- First bone of a prosthetic thumb. It swings 90° on the palm, and leads two strands of a 0.6 mm cord into the thumb.
- Datum: x along the thumb's centre line, z along the pivot pin. The pivot is at x = 0, y = 4.3.
- Pivot: 3 mm pin in two bushes, 5 mm outside, 2.4 long, each with a 6.5 x 0.4 flange outside the root. Room between the palm's lugs: z -8.15 to 9.5.
- Stops on the palm: for the open thumb a flat on the -y side, 5 mm from the pivot's axis and at 23° to x, up to z = -5. For the closed thumb two ledges, which meet the +y flank near x = 12, above and below the strands' bearings.
- The strands arrive on 8.4 x 4 pulleys on the pivot, at z = 4.4 and -0.8. They leave side by side at y = -2 and +2.
- Available: 3 x 8 x 4 bearings to turn them, 2 x 6 x 3 bearings beyond. Each needs a 0.1 shim on both sides.
- Rolling joint at x = 31: the next bone has a 6.5 mm cam and teeth at 16 to the turn, and is 13.5 wide.
- Ligament pin: 1.5 mm, at x = 21.5, z = 5.
- Peak: 100 N a strand.
- Make 20 a year.

The two strands arrive one above the other and leave side by side, so each gets a slot of its own across the pivot end. A slot is 4.25 mm high: bearing, two shims and 0.05 mm of play. The strands' heights leave a wall of only 0.95 mm between the slots, and it must hold the ends of both guide pins. That decides for aluminium, milled from the back, the pad side and both flanks.

The guide bearings stand at x = 8.2, offset 2 mm to either side of the pivot, and lay each strand in line with its own slot toward the joint. Those slots are 3.25 mm wide, with a 1.55 mm web between them. The guide pins are pressed into 2.98 mm holes.

Round the pivot the tail has a 5 mm radius. The front end carries the cam and side teeth of the rolling joint. A cross pin near the cam serves as a smooth saddle for the ligaments.

CAD program (CadQuery, mm):

```python
"""Thumb root."""

import math
import cadquery as cq

PRINT_PLAY = 0.25
BONE_W = 13.5
BONE_BACK = 7
BONE_PAD = -7.5
BONE_H = BONE_BACK - BONE_PAD
CAM_R, TOOTH_ARC, JOINT_RANGE = 6.5, 55, 90
CAM_ARC = JOINT_RANGE / 2  # each cam ends in a flat, and the two flats stop the bent joint
CAM_TEETH, TOOTH_TIP, TOOTH_ROOT, TOOTH_W, TOOTH_PLAY = 16, 0.65, 0.85, 1.5, 0.25  # teeth to a full turn
AXLE_D = 2
BIG_AXLE_D = 3
SMALL_PIN_D = 1.5
PIN_PLAY = 0.05
DOWEL_GRIP = 0.02
RUN_PLAY = 0.05
RUNNERS = {"Joint pulley": (AXLE_D, 6), "Knuckle pulley": (BIG_AXLE_D, 8), "Guide roller": (AXLE_D, 7), "End roller": (AXLE_D, 6)}  # bore, outside
RUNNER_W = 3
RUNNER_Y = 2.4
ROLLER_Z = -4.1
LIGAMENT_X = 9.5
LIGAMENT_Z = 5
TENDON_D = 0.6
PITCH_R = {name: (d + TENDON_D) / 2 for name, (_, d) in RUNNERS.items()}
STRAND_Y = 2
TENDON_Z = ROLLER_Z + PITCH_R["End roller"]
IDLER_BORE, IDLER_D, IDLER_W = 3, 8, 4  # 693ZZ: 180 N at rest, against 172 N at the peak pull, with the thumb closed
SHIM_T = 0.1
IDLER_R = (IDLER_D + TENDON_D) / 2
THUMB_OPEN = 23
THUMB_ROOT_L = 31
THUMB_OFFSET, THUMB_GUIDE_X = IDLER_R, 8.2
FORK_W, FORK_WALL, FORK_X, THUMB_SLOT_W = IDLER_W + 2 * SHIM_T + RUN_PLAY, 0.95, 12.4, RUNNER_W + 2 * SHIM_T + RUN_PLAY
FORKS = {-1: TENDON_Z + FORK_W + FORK_WALL, 1: TENDON_Z}  # each strand's side of the thumb, and its height
THUMB_GUIDES = {side: (THUMB_GUIDE_X, THUMB_OFFSET + side * STRAND_Y) for side in FORKS}
THUMB_WHEELS = {side: [("End roller", x, FORKS[side] - PITCH_R["End roller"]), ("Joint pulley", -CAM_R, 0)] for side, x in ((-1, -14.8), (1, -11.9))}
THUMB_TAIL_R, THUMB_TOP, THUMB_STEP_X, THUMB_WAIST, THUMB_BLEND = 5, 9, 17.5, (10, 14), 3.5
SADDLE_PIN = (3.6, 3.25)  # the milled root has a pin for its saddle
BUSH_D = 5


def polar(r, angle):
    return r * math.cos(math.radians(angle)), r * math.sin(math.radians(angle))


def tooth_half(r, pitch_r, teeth, play):
    """Half the angle of a 20 degree involute tooth at radius r."""
    base = pitch_r * math.cos(math.radians(20))
    at_pitch, at_r = (math.tan(a) - a for a in (math.acos(min(base / q, 1)) for q in (pitch_r, r)))
    return 90 / teeth + math.degrees(at_pitch - at_r - play / 4 / pitch_r)


def heel(arc, r=CAM_R):
    """Both ends of the flat that leaves a cam's arc toward the pad."""
    start = polar(r, -arc)
    return start, tuple(a + b for a, b in zip(start, polar(6, -arc - 90)))


def cam_flanks(distal):
    """The tooth flanks beside a cam, from the back to the pad. A distal end has a tooth where a proximal end has a gap."""
    pitch, radii, flanks = 360 / CAM_TEETH, (CAM_R - TOOTH_ROOT, CAM_R, CAM_R + TOOTH_TIP), []
    for k in (-1, 0, 1, 2) if distal else (-0.5, 0.5, 1.5, 2.5):
        for side in (1, -1):
            flanks.append([polar(r, side * tooth_half(r, CAM_R, CAM_TEETH, TOOTH_PLAY) - k * pitch) for r in radii[::side]])
    flanks = flanks[1:] if distal else flanks[1:-1]
    return [flanks[0][1:], *flanks[1:-1], flanks[-1][:-1]]


def cam_waste(distal):
    """What a bone loses beyond its shoulder, its cam and the teeth at each side. The cam's centre is the origin."""
    far, flanks = CAM_R + 2, cam_flanks(distal)
    around = [(far, -BONE_H), (far, far), (CAM_R, far)]
    start, end = heel(CAM_ARC)
    cam = (
        cq.Workplane("XZ")
        .moveTo(CAM_R, 0)
        .threePointArc(polar(CAM_R, -CAM_ARC / 2), start)
        .polyline([end, *around], includeCurrent=True)
        .close()
        .extrude(BONE_W / 2 - TOOTH_W + PRINT_PLAY, both=True)  # the teeth's tips clear the other bone's cam
    )
    profile = cq.Workplane("XZ").moveTo(*flanks[0][0]).lineTo(*flanks[0][1])
    for flank in flanks[1:]:
        profile = profile.lineTo(*flank[0])
        profile = profile.threePointArc(*flank[1:]) if len(flank) == 3 else profile.lineTo(*flank[1])
    teeth = (
        profile.polyline([*heel(TOOTH_ARC), *around, (CAM_R, 3)], includeCurrent=True)
        .close()
        .extrude(TOOTH_W, both=True)
    )
    return cam.union(teeth.translate((0, -BONE_W / 2, 0))).union(teeth.translate((0, BONE_W / 2, 0)))


THUMB_AXLES = [(-CAM_R, 0), *(wheels[0][1:] for wheels in THUMB_WHEELS.values()), (SADDLE_PIN[0] - CAM_R, SADDLE_PIN[1])]  # from the joint
THUMB_SLOTS = [(THUMB_ROOT_L + wheels[0][1] - PITCH_R["End roller"], side * RUNNER_Y) for side, wheels in THUMB_WHEELS.items()]  # where each ends
HEEL_X, HEEL_Y = polar(THUMB_TAIL_R, -90 - THUMB_OPEN)
THUMB_HEEL = (HEEL_X, THUMB_OFFSET + HEEL_Y)  # the flank from here lies on the stop of the open thumb

knee = THUMB_HEEL[0] + (THUMB_HEEL[1] + BONE_W / 2) / math.tan(math.radians(THUMB_OPEN))
front, half, wide = THUMB_ROOT_L + 1, BONE_W / 2, THUMB_OFFSET + THUMB_TAIL_R

part = (
    cq.Workplane("XY", origin=(0, 0, BONE_PAD))
    .moveTo(*THUMB_HEEL)
    .lineTo(knee, -half)
    .lineTo(front, -half)
    .lineTo(front, half)
    .lineTo(THUMB_WAIST[1], half)
    .lineTo(THUMB_WAIST[0], wide)
    .lineTo(0, wide)
    .threePointArc((-THUMB_TAIL_R, THUMB_OFFSET), THUMB_HEEL)
    .close()
    .extrude(THUMB_TOP - BONE_PAD)
    .edges("|Z")
    .filter(lambda e: THUMB_TAIL_R < e.Center().x < THUMB_STEP_X)
    .fillet(THUMB_BLEND)
)

step = cq.Workplane("XY").box(front - THUMB_STEP_X, 2 * BONE_W, THUMB_TOP - BONE_BACK, centered=(False, True, False))
part = part.cut(step.translate((THUMB_STEP_X, 0, BONE_BACK)))
part = part.cut(cam_waste(True).translate((THUMB_ROOT_L - CAM_R, 0, 0)))

for x, y in THUMB_SLOTS:
    part = part.cut(
        cq.Workplane("XY")
        .center(front, y)
        .slot2D(2 * (front - x) + THUMB_SLOT_W, THUMB_SLOT_W)
        .extrude(BONE_H, both=True)
    )

# the forks, and the cross holes
forks = (
    cq.Workplane("XZ")
    .pushPoints([(0, z) for z in FORKS.values()])
    .slot2D(2 * FORK_X + FORK_W, FORK_W)
    .extrude(BONE_W, both=True)
)
axles = (
    cq.Workplane("XZ")
    .pushPoints([(THUMB_ROOT_L + x, z) for x, z in THUMB_AXLES])
    .circle((AXLE_D + PIN_PLAY) / 2)
    .extrude(BONE_W, both=True)
)
ligament = (
    cq.Workplane("XZ")
    .center(THUMB_ROOT_L - LIGAMENT_X, LIGAMENT_Z)
    .circle((SMALL_PIN_D + PIN_PLAY) / 2)
    .extrude(BONE_W, both=True)
)
part = part.cut(forks).cut(axles).cut(ligament)

bush = cq.Workplane("XY").center(0, THUMB_OFFSET).circle(BUSH_D / 2).extrude(BONE_H, both=True)
guides = (
    cq.Workplane("XY")
    .pushPoints(list(THUMB_GUIDES.values()))
    .circle((IDLER_BORE - DOWEL_GRIP) / 2)
    .extrude(BONE_H, both=True)
)
part = part.cut(bush).cut(guides)

result = part
```
